Each foot of a toy robot is driven by a small gear train. This part holds it; a flat cover with the motor closes it. 200,000 a year. Origin: the drive axle's centre on the cover's face; y back, z up, depth away from the cover.
- A 2 mm axle with a 17 mm gear turns at the origin and passes right through. Under the gear a clutch hub turns with the axle: it is 11 mm across down to 12.9 mm deep, and its 4.4 mm neck reaches 14.3 mm deep.
- Three gears, 17 mm across, run on fixed steel pins of 2 × 12 mm at (y, z) −10.4, 3.8; −21.5, 3.8; −27.0, 13.4. The pins' inner ends lie 15.4, 13.3 and 11.2 mm deep, and the gears' lower faces 12.1, 8.2 and 5.7 mm deep.
- The motor's pinion is at −19.9, 20.5.
- Teeth push on the first of these pins with up to 12 N.
- Three 2.2 mm screws hold the cover, at −30.6, −3.1; −5, 18.3; −37, 18.8. The cover has 4.5 mm sockets, 1.2 mm deep.
- The shoe has 5.2 mm sockets at −39.3, 8 and 4.5, 16, reaching to 19.5 mm deep.
- Everything is greased.

Gear centres decide whether this train runs, so one moulding holds all three pins and the axle. It is ABS, which shrinks little and evenly. The tray is 14.5 mm deep with a 1.5 mm floor, and its wall clears the gears by at least 0.3 mm.

Each pin stands in a 4.4 mm boss that also carries its gear, 0.1 mm below the gear's face. The hole is 1.975 mm over 2.8 mm of length, a light press that stretches the ABS by 1.3%. A step under it sets the pin's depth. Above the grip the hole widens slightly up to its 0.3 mm lead-in, so the pin is guided for at least 2.9 mm even if it works loose. Under a lasting stretch ABS can crack in a grease that attacks it, so the grease must be one that its maker clears for ABS, such as a PAO grease.

The cover must hold the pins' free ends in line, so the three screw bosses stand 1.2 mm past the rim and pilot its sockets. The axle runs in a plain 2.2 mm hole. Two ears carry 5 mm posts for the shoe's sockets, hollow to keep their walls even.

The part in CadQuery (millimetres):

```python
"""Gearbox case. Here x runs back, y up and z toward the cover; the axle stands at x = 29, y = 12, and the cover's face lies at z = -3."""

import math
import cadquery as cq


def spot(r, angle, about=(0, 0)):
    return about[0] + r * math.cos(math.radians(angle)), about[1] + r * math.sin(math.radians(angle))


def bearing(a, b):
    return math.degrees(math.atan2(b[1] - a[1], b[0] - a[0]))


DRAFT = 0.6
COVE = 0.8
GAP = 0.1  # between pieces that lie on each other
PLAY = 0.2  # running fits, on the diameter
GRIP = 0.05  # press fits, on the diameter
SPIGOT = 1.2  # each screw boss enters the cover's socket so far
LEAD = 0.4  # lead-in of sockets and pin holes
SMALL = (2.2, 6.5)
MODULE = 0.5
SHIFT = 0.35
CLOSER = 0.1  # centres stand this much closer, because the gears float apart on their pins
MOTOR_TEETH, PINION_TEETH, WHEEL_TEETH = 8, 12, 32
STAGE = 2.5
LAST_GEAR_L = 6.4
SHAFT = 2
PIN_L = 12
PIN_HOLE = SHAFT - GRIP / 2  # a pin's press fit in ABS, which bears less stretch than acetal
TYRE_D = 24
AXLE = (29, TYRE_D / 2)


def centres(pinion, wheel):
    return MODULE * ((pinion + wheel) / 2 + SHIFT) - CLOSER


MESH, FIRST_MESH = centres(PINION_TEETH, WHEEL_TEETH), centres(MOTOR_TEETH, WHEEL_TEETH)
GEAR_3 = spot(MESH, 160, AXLE)
GEAR_2 = spot(MESH, 180, GEAR_3)
GEAR_1 = spot(MESH, 120, GEAR_2)
FOOT_MOTOR = spot(FIRST_MESH, 45, GEAR_1)
FOOT_GEARS = (GEAR_1, GEAR_2, GEAR_3)
BOX_WALL, BOX_R = 1.5, 10.2
BOX_FLOOR, BOX_LID, FIRST_GEAR = -17.5, -3, -3.7  # inner faces of case and cover, and the first wheel's, across the shoe
PIN_Z, PIN_GRIP = tuple(-8.2 - 2.1 * k for k in range(3)), 2.8  # middles of the gears' pins, and the length on which the case grips each
BOX_SCREWS = ((-1.6, 8.9), (24, 30.3), (-8, 30.8))
BOX_MOUNTS, MOUNT_D, MOUNT_X = ((-10.3, 20), (33.5, 28)), 5, 22.5


def UP(u, v, h): return cq.Vector(u, v, h)


def DOWN(u, v, h): return cq.Vector(u, v, -h)


def post(view, at, d, h0, h1, draft=DRAFT):
    """A round pin, boss or hole of diameter d at h0, which narrows by its draft toward h1 (widens, if negative)."""
    base = view(*at, h0)
    way = view(*at, h1) - base
    if not draft:
        return cq.Solid.makeCylinder(d / 2, h1 - h0, base, way)
    return cq.Solid.makeCone(d / 2, d / 2 - (h1 - h0) * math.tan(math.radians(draft)), h1 - h0, base, way)


def lead_in(view, at, d, h):
    """The chamfer of a hole of diameter d that begins at h."""
    return post(view, at, d + 2 * LEAD, h, h + LEAD + 0.2, 45)


def box_outline(radius, z, lugs=True):
    outline = (
        cq.Workplane("XY", origin=(0, 0, z))
        .polyline([AXLE, FOOT_MOTOR, GEAR_1, GEAR_2])
        .close()
        .offset2D(radius)
    )
    if lugs:
        circles = cq.Workplane("XY", origin=(0, 0, z)).pushPoints(BOX_SCREWS).circle(SMALL[0] + 0.6)
        plate = outline.extrude(BOX_WALL).union(circles.extrude(BOX_WALL))
        outline = plate.faces("<Z").wires().toPending()
    return outline


seats = [FIRST_GEAR - k * STAGE - length - GAP for k, length in enumerate((2 * STAGE, 2 * STAGE, LAST_GEAR_L))]

case = box_outline(BOX_R + GAP, BOX_FLOOR - BOX_WALL).extrude(
    BOX_LID - BOX_FLOOR + BOX_WALL, taper=DRAFT, combine=False
)

# The flat ears whose posts stand in the shoe's sockets.
for at, root in zip(BOX_MOUNTS, (GEAR_1, AXLE)):
    angle = bearing(at, root)
    ear = (
        cq.Workplane("XY", origin=(0, 0, BOX_FLOOR))
        .center(*spot(5, angle, at))
        .slot2D(10 + MOUNT_D + 3.2, MOUNT_D + 3.2, angle)
        .extrude(-BOX_WALL)
    )
    case = case.union(ear)

room = box_outline(BOX_R - 1.2, BOX_LID, False).extrude(BOX_FLOOR - BOX_LID, taper=DRAFT)
for at in BOX_SCREWS:
    room = room.cut(post(DOWN, at, 2 * SMALL[0], -BOX_LID, -BOX_FLOOR, -DRAFT))
case = case.cut(room)

for at in BOX_SCREWS:
    case = case.union(post(UP, at, 2 * SMALL[0], BOX_LID, BOX_LID + SPIGOT, 0))  # pilots for the cover
for at, z in zip(FOOT_GEARS, seats):
    case = case.union(post(DOWN, at, 4.4, -z, 0.5 - BOX_FLOOR, -DRAFT))
for at in BOX_MOUNTS:
    case = case.union(post(UP, at, MOUNT_D, -MOUNT_X, BOX_FLOOR - 1, -DRAFT))

# coves round the room's floor, and where the posts hang from the ears
floor = cq.selectors.BoxSelector((*GEAR_2, BOX_FLOOR - 0.1), (AXLE[0], FOOT_MOTOR[1], BOX_FLOOR + 0.1))
case = case.faces(floor).edges().fillet(COVE)
case = (
    case.edges("%CIRCLE")
    .filter(lambda e: e.IsClosed() and abs(e.Center().z - (BOX_FLOOR - BOX_WALL)) < 0.01)
    .fillet(COVE)
)

for at in BOX_MOUNTS:
    case = case.cut(post(UP, at, MOUNT_D - 2.4, -MOUNT_X, BOX_FLOOR - BOX_WALL))
for at in BOX_SCREWS:
    case = case.cut(post(DOWN, at, round(0.8 * SMALL[0], 1), -BOX_LID - SPIGOT, -BOX_FLOOR))
for at, z, middle in zip(FOOT_GEARS, seats, PIN_Z):  # each pin is pressed down to a step
    step = middle - PIN_L / 2
    case = (
        case.cut(post(UP, at, PIN_HOLE, step, step + PIN_GRIP, 0))
        .cut(post(UP, at, PIN_HOLE, step + PIN_GRIP, z, -1))
        .cut(lead_in(DOWN, at, SHAFT - 0.2, -z))
    )
    # the vent cores the case's boss under the gear's pin
    case = case.cut(post(DOWN, at, SHAFT - 0.7, -step, BOX_WALL - BOX_FLOOR, -4))
case = case.cut(post(UP, AXLE, SHAFT + PLAY, -MOUNT_X, BOX_LID, 0)).cut(lead_in(DOWN, AXLE, SHAFT, -BOX_FLOOR))

result = case
```
